A racing quadcopter needs a main deck that locates its four arms from above and carries the electronics. From the frame's centre, nose toward -y, these meet it: 2.5 mm dowels that set the arms' angles at (±7.5, ±15.5) and (±20.5, ±19.5) mm; M3 posts at (±12.5, ±23) and (±12.5, 75); press nuts with a 4.2 mm shank at (±25.5, ±19.5); and countersunk M3 screws from below at (±10, ±10), with heads 1.86 mm deep. A video unit sits on M2 screws at (±10, 43) and (±10, 63), and a 10 mm capacitor lies across at y = 32, tied down. Two thermal pads, 5 x 36 mm at x = ±16, bring heat from the speed controller. Each arm lifts with up to 17.5 N, 106 mm out, and neighbouring propellers clear each other by only 2.6 mm. Nine are made a year, for outdoor use, as light as possible.

Accuracy decides this plate, because the dowels set the gap between the propellers. It is milled from 7075-T6 with all eight dowel holes cut in one set-up, each within a position zone of 0.02 mm. At 2.48 mm they hold the 2.5 mm pins by a press fit.

The thickness is 2 mm, since the countersunk heads need 1.86 mm to lie flush. The plate is cut with its underside up, so the countersinks come in the same set-up.

Ears cover the arm roots and a tail 26 mm wide runs back to the rear posts. The windows stay inside x = ±12.5 mm beside the stack, so both thermal pads lie on solid metal. The video unit's holes are slots, 4 mm long and 2.2 mm wide, which let it shift fore and aft. Two small slots at y = 26.65 and 37.35 take the capacitor's tie.

The part in CadQuery (millimetres):

```python
"""Middle plate."""

import cadquery as cq

MIDDLE_T = 2
POST_X = 12.5
POST_Y = 23
TAIL_Y = 75
PRESS_NUT_AT = (25.5, 19.5)
DOWEL_AT = [(7.5, 15.5), (20.5, 19.5)]  # two pins set each arm's angle, and so the gap between the propellers
DOWEL = (2.5, 6)  # ISO 2338
DOWEL_PRESS = 0.02
STACK = 20  # 20 x 20 stack pattern, M3
M3_CLEAR = 3.2
M2_CLEAR = 2.2
LOBE = 3.4  # plate round a standoff screw
BODY_X = POST_X + LOBE
EAR = [(16, 27.5, 6), (23, 28, 6), (32, 19.5, 4.5), (22.5, 10, 8), (18.5, 4, 8)]  # the clamp over one arm root
MIDDLE_TAIL = [(13, 27.3, 4), (13, 68, 8), (BODY_X, 72, 4), (BODY_X, TAIL_Y + LOBE, 3), (0, TAIL_Y + LOBE, 0)]
WINDOW_R = 2.5
MIDDLE_WINDOWS = [(4, 10, 37), (0, 25, 10), (53, 13.5, 24), (71.5, 15, 7)]
TIE_SLOT = (1.8, 4)
PRESS_NUT_HOLE = 4.2
COUNTERSINK_D = 6.72  # ISO 10642 M3
CAPACITOR = (10, 20, 32)  # diameter, length, y
VIDEO_Y = 53
VIDEO_HOLES = 20  # 20 x 20, M2
VIDEO_SLOT = 4
BUZZER = (18, 12, 11)
TIE_T = 0.7


def four(x, y):
    return [(-x, -y), (x, -y), (x, y), (-x, y)]


def pair(x, y):
    return [(-x, y), (x, y)]


def outline(corners):
    """A wire from corners (x, y, radius)."""
    face = cq.Face.makeFromWires(cq.Wire.makePolygon([cq.Vector(x, y, 0) for x, y, _ in corners], close=True))
    for x, y, radius in corners:
        if radius:
            corner = cq.Vector(x, y, 0)
            nearest = min(face.Vertices(), key=lambda v: (v.Center() - corner).Length)
            face = face.fillet2D(radius, [nearest])
    return face.outerWire()


def symmetric(half):
    """The whole outline from its half at x >= 0."""
    right = [c for c in half if c[0] or c[2]]
    return outline(right + [(-x, y, r) for x, y, r in reversed(right) if x])


POSTS = four(POST_X, POST_Y)
TAIL_POSTS = pair(POST_X, TAIL_Y)
PRESS_NUTS = four(*PRESS_NUT_AT)
STACK_HOLES = four(STACK / 2, STACK / 2)
DOWELS = [spot for at in DOWEL_AT for spot in four(*at)]
VIDEO_SCREWS = [(x, VIDEO_Y + y) for x, y in four(VIDEO_HOLES / 2, VIDEO_HOLES / 2)]
FRONT_EAR = [(x, -y, r) for x, y, r in EAR]
CLAMP_TIES = (BUZZER[0] / 2 + TIE_T / 2, CAPACITOR[0] / 2 + TIE_T / 2)


plate = (
    cq.Workplane("XY")
    .add(symmetric([(0, -18, 6), (9, -EAR[0][1], 3)] + FRONT_EAR + EAR[:0:-1] + MIDDLE_TAIL))
    .toPending()
    .extrude(MIDDLE_T)
)

for y, width, length in MIDDLE_WINDOWS:
    window = (
        cq.Workplane("XY")
        .box(width, length, MIDDLE_T, centered=(True, True, False))
        .edges("|Z")
        .fillet(WINDOW_R)
        .translate((0, y, 0))
    )
    plate = plate.cut(window)

plate = (
    plate.faces(">Z")
    .workplane(origin=(0, 0, 0))
    .pushPoints(VIDEO_SCREWS)
    .slot2D(VIDEO_SLOT, M2_CLEAR, 90)
    .cutThruAll()
    .pushPoints([(0, CAPACITOR[2] + side * CLAMP_TIES[1]) for side in (-1, 1)])
    .slot2D(TIE_SLOT[1], TIE_SLOT[0])
    .cutThruAll()
    .pushPoints(POSTS + TAIL_POSTS)
    .hole(M3_CLEAR)
    .pushPoints(DOWELS)
    .hole(DOWEL[0] - DOWEL_PRESS)
    .pushPoints(PRESS_NUTS)
    .hole(PRESS_NUT_HOLE)
)

result = (
    plate.faces("<Z")
    .workplane(origin=(0, 0, 0))
    .pushPoints(STACK_HOLES)
    .cskHole(M3_CLEAR, COUNTERSINK_D, 90)
)
```
